Design the anticlockwise propeller (seen from above) for a palm-sized ducted drone; 4,000 a year.
- Diameter 40 mm, pitch about 25 mm, inside a duct of 42.1 mm at its narrowest.
- It stands on a flat rotor cap, 4.6 mm across. From there a plain 1.5 mm steel shaft rises 4.6 mm. It must push on, stay on by itself, and come off for replacement.
- About 0.5 N of thrust at 50,000 rpm for 2.0 mN·m; bursts to 55,000 rpm and 0.6 N. Peak motor torque is 3.6 mN·m.
- Students crash it daily, in halls from −5 to 35 °C, dry or damp.
- The presses available don't fill polycarbonate under 1 mm.

Thrust at this size needs thin blades, and polycarbonate at 1 mm is too thick for a useful aerofoil. PA6 fills thinner sections and bends in a crash, so the two blades are moulded 0.75 to 0.85 mm thick over their outer part, with a 0.3 mm trailing edge.

At 55,000 rpm about 0.084 g of blade at 12 mm radius pulls with 33 N. Over some 3.8 mm² at 4 mm radius that is about 9 MPa, before bending. The blade thickens to 1.5 mm and more where it flares into the hub.

The hub is 4.5 mm across and 5.2 mm high. Its bore is 1.44 ± 0.031 mm, so it grips the shaft by 0.029 to 0.091 mm all round. Nylon swells in damp air and the bore widens with it: at about 1.3 % by some 0.02 mm, so the loosest bore keeps only about 0.01 mm of its grip. A 2.1 mm lead-in under the hub starts it on the shaft. Thrust and grip are estimates until tested.

The part in FreeCAD (millimetres):

```python
"""Propeller CCW."""

import FreeCAD as App
import Part
from FreeCAD import Vector

PROP_D, HUB_D, HUB_H, HUB_WAIST = 40.0, 4.5, 5.2, 2.9
HUB_BORE = 1.44
HUB_SINK_D, HUB_SINK = 2.1, 0.4  # lead-in under the hub
BLADE_TAIL, BLADE_CAMBER = 0.3, 0.04
AEROFOIL = [(0.2, 0.75), (0.45, 0.95), (0.7, 1.0), (0.88, 0.9), (0.97, 0.55)]  # from the trailing edge: share of the chord, share of the thickness
AEROFOIL_STEPS = [0, 4, 9, 14, 18, 21, 23, 25, 28, 32, 37, 42, 46]  # round the section, so that all sections loft point to point
BLADE = [
    (1.0, -1.7, 1.7, 0.8, 2.4, 2.2),
    (2.4, -1.6, 2.1, 0.7, 2.8, 1.5),
    (4.0, -1.6, 2.7, 0.6, 3.2, 1.1),
    (8.0, -1.8, 4.3, 0.6, 3.7, 0.85),
    (12.0, -2.2, 5.1, 0.8, 3.3, 0.8),
    (16.0, -2.9, 4.1, 1.1, 2.9, 0.8),
    (20.4, -4.2, 0.8, 1.3, 2.3, 0.75),
]
ORIGIN, AXIS_Z = Vector(0, 0, 0), Vector(0, 0, 1)


def turned(profile):
    """A face on XZ from the corners (radius, height) of a turned outline."""
    points = [Vector(r, 0, z) for r, z in profile]
    return Part.Face(Part.makePolygon(points + points[:1]))


def blade_point(row, along, above=0.0):
    """A point across the blade: along is 0 at the trailing edge and 1 at the leading edge; above counts from the camber line."""
    x, trail, lead, z_trail, z_lead, _ = row
    return Vector(
        x,
        trail + (lead - trail) * along,
        z_trail + (z_lead - z_trail) * along + 4 * BLADE_CAMBER * (lead - trail) * along * (1 - along) + above,
    )


def blade_section(row):
    back, face = (
        [blade_point(row, 0, side * BLADE_TAIL / 2)]
        + [blade_point(row, t, side * share * row[5] / 2) for t, share in AEROFOIL]
        for side in (1, -1)
    )
    nose_round = back + [blade_point(row, 1)] + face[::-1]
    curve = Part.BSplineCurve()
    curve.interpolate(Points=nose_round, Parameters=[float(step) for step in AEROFOIL_STEPS])
    return Part.Wire([curve.toShape(), Part.makeLine(face[0], back[0])])


def propeller():
    # solid, smooth, open loft of degree 8 at most
    blade = Part.makeLoft([blade_section(row) for row in BLADE], True, False, False, 8)
    disc = Part.makeCylinder(PROP_D / 2, 2 * HUB_H, Vector(0, 0, -HUB_H))
    blade = blade.common(disc.rotated(ORIGIN, AXIS_Z, 90))  # keeps the seam off the blade tip

    outline = turned([(0, 0), (HUB_D / 2, 0), (HUB_D / 2, HUB_WAIST), (HUB_D / 2 - 0.1, HUB_H), (0, HUB_H)])
    part = outline.revolve(ORIGIN, AXIS_Z, 360)
    rim = [e for e in part.Edges if isinstance(e.Curve, Part.Circle) and e.CenterOfMass.z > HUB_H - 0.01]
    part = part.makeFillet(0.7, rim)

    part = part.fuse([blade, blade.rotated(ORIGIN, AXIS_Z, 180)])
    part = part.cut(Part.makeCylinder(HUB_BORE / 2, HUB_H))
    return part.cut(Part.makeCone(HUB_SINK_D / 2, HUB_BORE / 2 - 0.05, HUB_SINK))


result = propeller()
Part.show(result)
```
